Background: a clear cup closes the underside of a drone's lamp. Rain and wet grass must stay out, and the cup comes off for repairs.

Requirements, from the lamp's centre:
- Seal between a flat aluminium plate, 73 × 71 mm with 6 mm corners, and the cup's rim of the same outline.
- The rim's face is 1.4 mm wide along the sides. At the four screws, (±33.2, ±20), it swings inward to 4.5 mm from the screw's centre.
- Rigid spacer rings, 6 mm across and 1 mm thick, sit round the screws and fix the gap at 1 mm.
- The screw holes are open to the weather, so the seal has to pass inboard of them.
- Inside, an LED board reaches x 33.2 on the right.
- Up to 70 °C. The rim is thin plastic and must not be bent by the seal.
- 400 pieces a year.

A thin plastic rim between four screws cannot press hard, so the seal must be soft. I choose self-adhesive silicone sponge, 1.5 mm thick. The spacers squeeze it to 1 mm, a third of its height, and it stands 70 °C.

The ring is 3 mm wide. That covers the 1.4 mm rim with room for misplacing and still clears the LED board by 0.3 mm on the right.

At each screw the ring's inner edge swings in to 6.1 mm from the screw's centre. A notch 6.2 mm wide, open to the outside, makes room for the spacer. This leaves 3 mm of unbroken sponge inboard of the screw, so water in the screw hole stays outside the seal.

Laser cutting suits the outline and the volume. The adhesive face goes on the metal plate, so the cup lifts off clean.

The part in CadQuery (millimetres):

```python
"""Gasket. Self-adhesive silicone sponge. It seals the rim of the clear cup, the diffuser, all round, inboard of the screws."""

import math
import cadquery as cq

CORNERS = [(-1, 1), (1, 1), (1, -1), (-1, -1)]
BOX_W = 73
BOX_R = 6
BOX_L = 71
WASHER_D = 6
GASKET_T = 1.5
GASKET_W = 3
DIFFUSER_INSET = 0.3
SCALLOP_R = 3.4
SCALLOP_BLEND = 3.6
LIGHT_SCREWS = [(x * 33.2, y * 20) for x, y in CORNERS]


def scalloped_opening(inset):
    """The ring's inner edge. It follows the diffuser's wall, which steps in round the four screws."""
    grow = inset - DIFFUSER_INSET
    scallop_r = SCALLOP_R + grow
    blend_r = SCALLOP_BLEND - grow
    corner_r = BOX_R - inset
    x, y = BOX_W / 2 - inset, BOX_L / 2 - inset
    screw_x, screw_y = LIGHT_SCREWS[1]

    # the blend's centre, and where the blend meets the scallop, from the screw
    blend_dx = x - blend_r - screw_x
    blend_dy = math.sqrt((scallop_r + blend_r) ** 2 - blend_dx**2)
    k = scallop_r / (scallop_r + blend_r)
    meet_x, meet_dy = screw_x + k * blend_dx, k * blend_dy

    return (
        cq.Workplane("XY")
        .lineTo(x, 0)
        .lineTo(x, screw_y - blend_dy)
        .tangentArcPoint((meet_x, screw_y - meet_dy), relative=False)
        .threePointArc((screw_x - scallop_r, screw_y), (meet_x, screw_y + meet_dy))
        .tangentArcPoint((x, screw_y + blend_dy), relative=False)
        .lineTo(x, y - corner_r)
        .tangentArcPoint((x - corner_r, y), relative=False)
        .lineTo(0, y)
        .close()
        .extrude(GASKET_T)
        .mirror("YZ", union=True)
        .mirror("XZ", union=True)
    )


washer_slots = (
    cq.Workplane("XY")
    .pushPoints([(x + math.copysign(2, x), y) for x, y in LIGHT_SCREWS])
    .slot2D(4 + WASHER_D + 0.2, WASHER_D + 0.2)
    .extrude(GASKET_T)
)

gasket = (
    cq.Workplane("XY")
    .box(BOX_W, BOX_L, GASKET_T, centered=(True, True, False))
    .edges("|Z")
    .fillet(BOX_R)
    .cut(scalloped_opening(GASKET_W))
    .cut(washer_slots)
)

result = gasket
```
